This part joins a tiny robot's two jaws to its front board and lets them tip upward together. It should act as a hinge and a return spring.

Datums: the board's front face, the midline and the floor.

- The board's lower edge is at 2.6 mm. Soldered wires beside the mount leave 6.3 mm free each side of the midline.
- The jaws' two springs are glued to a forward-facing surface about 1.7 mm ahead of the board. Each covers 2.8 to 5.7 mm from the midline and 2.75 to 4.75 mm up.
- A food contact, 4.0 × 1.6 mm, sits between them, its top edge at 5.0 mm.
- A thread pulls the jaws rearward about 3.5 mm above the hinge. With the jaws closed, the thread passes about 1.7 mm inward of each spring's bending axis. It must close them, at 0.09 N·mm per jaw, before they rise much.
- Upward travel is up to 20°, without a set.

Thread pull is 1.35 N in all. We build 12 a year.

A pinned hinge would need a separate spring, and at this size its play would show at the jaw tips. A single film does both jobs. I cut it from 0.125 mm PET by laser and fold it hot into a channel, 12 mm wide.

The rear leg is glued to the board and the front leg carries jaws and contact. Both stand from 2.4 to 5.0 mm. The floor between them is the hinge. Inner fold radii of 0.2 mm leave the front leg flat from 2.73 mm up, just below the springs.

Thickness sets the order of movement. With a modulus of 3.5 GPa, a 10° lift takes about 1.1 N·mm if only the hinge's 1.08 mm flat bends, and 0.63 if both folds bend with it, 1.9 mm in all. That lift needs about 0.2 to 0.3 N of thread. Closing both jaws needs only 0.18 / 1.7 = 0.106 N, which puts 0.106 × 3.5 = 0.37 N·mm on the hinge. So the jaws have closed by the time they have risen 3 to 6°.

If only the 1.08 mm flat bends, 20° strains the film by 0.0625 × 0.35 / 1.08 = 2 %. Return after many cycles must be tested.

CAD program (build123d, mm):

```python
"""Mandible frame. A folded film. x runs across from the midline, y up from the floor and z forward.
The back of the front leg (the lip) is z = 0, the board's front face is z = -1.6, and the hinge (the trunk) joins the legs at the bottom."""

from build123d import *

FRONT_X = -12.4
FOLD_R = 0.2
TRUNK_FILM = 0.125  # stiff, so that the jaws have closed by the time they have lifted about 6 degrees
LIP_X, TRUNK_Z, LIP_TOP, TRUNK_HALF = -14.0, 2.4, 5.0, 6.0
CORNER = (Align.MIN, Align.MIN)
TRUNK_DEPTH = FRONT_X - LIP_X

with BuildPart() as frame:
    with BuildSketch(Plane.YZ):
        with Locations((TRUNK_Z, -TRUNK_DEPTH)):
            RectangleRounded(10, TRUNK_DEPTH + TRUNK_FILM, FOLD_R + TRUNK_FILM, align=CORNER)
        with Locations((TRUNK_Z + TRUNK_FILM, TRUNK_FILM - TRUNK_DEPTH)):
            RectangleRounded(10, TRUNK_DEPTH - TRUNK_FILM, FOLD_R, align=CORNER, mode=Mode.SUBTRACT)
        with Locations((LIP_TOP, -5)):
            Rectangle(10, 10, align=CORNER, mode=Mode.SUBTRACT)
    extrude(amount=TRUNK_HALF, both=True)

result = frame.part
```
